- Fixed half of the coupling between a drone's boom and its removable front right rotor arm.
- Datum: z along the axis toward the arm; angles from the top, counter-clockwise as seen from the arm; mm.
- Boom: carbon tube, 20 thick, ending at z -6. A 3 mm pin on top at z -9 must clock boom, socket and electrical connector together.
- Connector: 12 thick, put in from the arm's end until its flange, 16 across and 1 thick, seats at z 2.
- Arm's spigot: 17.95 thick, from z 4 to a flange that seats at z 16. Two 3 mm pins at z 8 stand out to radius 11.2, one on top and one at 130°.
- Arms for other stations have the second pin at 70°, -100° or -160° and must not enter.
- The arm's collar has an M25 x 1.5 thread, z 2 to 15.
- A fairing with a 25.2 bore surrounds the boom's end.
- Load: 42 N across the axis, 322 from z 0.
- 300 a year.

All the fits share one axis, so this is a turned piece, in 6061-T6, anodised against the carbon. It is 25 mm across throughout, which suits the collar's thread and still enters the fairing.

From the rear, a 20.1 mm bore takes 30 mm of the boom. A narrower bore of 12.1 mm holds the connector and leaves a step at z = 2 for its flange. The last 14 mm are bored to 18 mm for the arm's spigot.

Two slots, 3.1 mm wide, run in from the arm's end, one on top and one at 130°. An arm with its second pin at another angle meets solid wall. The slots cut right through the thread, but the pins end below its root, so the collar passes over them.

The slotted end is the weakest section. There 42 N x 322 mm = 13.5 N m gives about 20 MPa. A 3.05 mm hole at z = -9 takes the clocking pin.

CAD program (OpenSCAD, mm):

```openscad
// Boom socket front right.

$fn = 96;
eps = 0.01;

BOOM_D = 20;
THREAD_D = 25;
SPIGOT_D = 18;
CONTACT_D = 12.1;
KEY_Z = 8;
CODE = 130;  // from the key on top to the code pin: an arm fits its own socket only
KEYWAY = 3.1;
KEY_HOLE = 3.05;
SOCKET_PIN_Z = -9;
SOCKET_Z = [-36, -6, 2, 16];

// Outside and inside as (r, z): up the outside, then back down the inside.
module socket_profile() {
    back = SOCKET_Z[0];
    tube = SOCKET_Z[1];
    web = SOCKET_Z[2];
    face = SOCKET_Z[3];
    r = THREAD_D / 2;
    seat = BOOM_D / 2 + 0.05;

    polygon([
        [r - 0.5, back],
        [r, back + 0.5],
        [r, face - 1],
        [r - 1, face],
        [SPIGOT_D / 2 + 0.5, face],
        [SPIGOT_D / 2, face - 0.5],
        [SPIGOT_D / 2, web],
        [CONTACT_D / 2, web],
        [CONTACT_D / 2, tube],
        [seat, tube],
        [seat, back + 0.5],
        [seat + 0.5, back]
    ]);
}

module keyway() {
    translate([SPIGOT_D / 2 - 2, 0, KEY_Z + 6.5])
        rotate([90, 0, 90])
            linear_extrude(10)
                hull()
                    for (y = [-15 / 2, 15 / 2])
                        translate([0, y])
                            circle(d = KEYWAY);
}

difference() {
    rotate_extrude()
        socket_profile();

    for (angle = [0, CODE])  // for the key, and for the code pin
        rotate([0, 0, angle])
            keyway();

    translate([0, 0, SOCKET_PIN_Z])
        rotate([0, 90, 0])
            cylinder(d = KEY_HOLE, h = THREAD_D);
}
```
